- Carries one end of a steering rack and stops it at full lock.
- Datum: the middle of the steering gear, measured along the rack.
- A housing with a 38 mm bore ends at 40. The pinion's chamber inside it takes up everything to 21.5.
- A support with a 44 mm bore stands from 179 to 201, and slides on from the outer end.
- The rack, 29.94 across, moves 55 each way. The ball socket on its end, 38 across, starts at 292 in the middle position. It should meet a stop just beyond its travel.
- The rack runs in a bush, 34 outside and 25 long, at the tube's outer end. Air must pass along the rack; two grooves along the bush's bore let it through there.
- A rubber bellows with a 44 mm neck grips the last 16.
- Loads: 2.7 kN across the bush, 6.9 kN on the stop.
- 240 a year.

The stop sets the length. At full travel the socket has come in to 237, so the tube ends at 236 and catches it 1 mm later. The 6.9 kN then runs along the tube to a shoulder on the housing's face, not through the press fit.

Inside the housing the tube is 38.07 across, for a press fit, and starts at 22, just clear of the pinion's chamber.

I turn it from 6061 tube, one half at a time. The bore is 32, which leaves 1 mm round the rack for air, and opens to 34 over the last 25 for the bush. Outside it is 43, and 43.95 from 130 outward, where the support and the bellows sit.

Strength is no issue: 2.7 kN at the bush, some 22 mm beyond the support, gives about 10 MPa.

The model, in CadQuery:

```python
"""Rack tube."""

import cadquery as cq

RACK_TRAVEL = 55
RACK_HALF = 292
HOUSING_HALF = 40
TUBE_SEAT_D, TUBE_D, TUBE_END, RACK_BUSH = 38, 44, RACK_HALF - RACK_TRAVEL - 1, (34, 25)
TUBE_START = 22
EDGE = 0.5

seat_r = (TUBE_SEAT_D + 0.07) / 2
middle_r = (TUBE_D - 1) / 2
end_r = (TUBE_D - 0.05) / 2
bore_r = 32 / 2
bush_r = RACK_BUSH[0] / 2
bush_z = TUBE_END - RACK_BUSH[1]

# The (radius, z) lines of the turned outline and the bore, with every standing edge chamfered.
outside = [
    (seat_r - EDGE, TUBE_START),
    (seat_r, TUBE_START + EDGE),
    (seat_r, HOUSING_HALF),
    (middle_r - EDGE, HOUSING_HALF),
    (middle_r, HOUSING_HALF + EDGE),
    (middle_r, 130),
    (end_r, 130 + end_r - middle_r),
    (end_r, TUBE_END - EDGE),
    (end_r - EDGE, TUBE_END),
]
bore = [
    (bore_r + EDGE, TUBE_START),
    (bore_r, TUBE_START + EDGE),
    (bore_r, bush_z - EDGE),
    (bore_r + EDGE, bush_z),
    (bush_r, bush_z),
    (bush_r, TUBE_END - EDGE),
    (bush_r + EDGE, TUBE_END),
]

result = (
    cq.Workplane("XZ")
    .polyline(outside + bore[::-1])
    .close()
    .revolve(360, (0, 0, 0), (0, 1, 0))
)
```
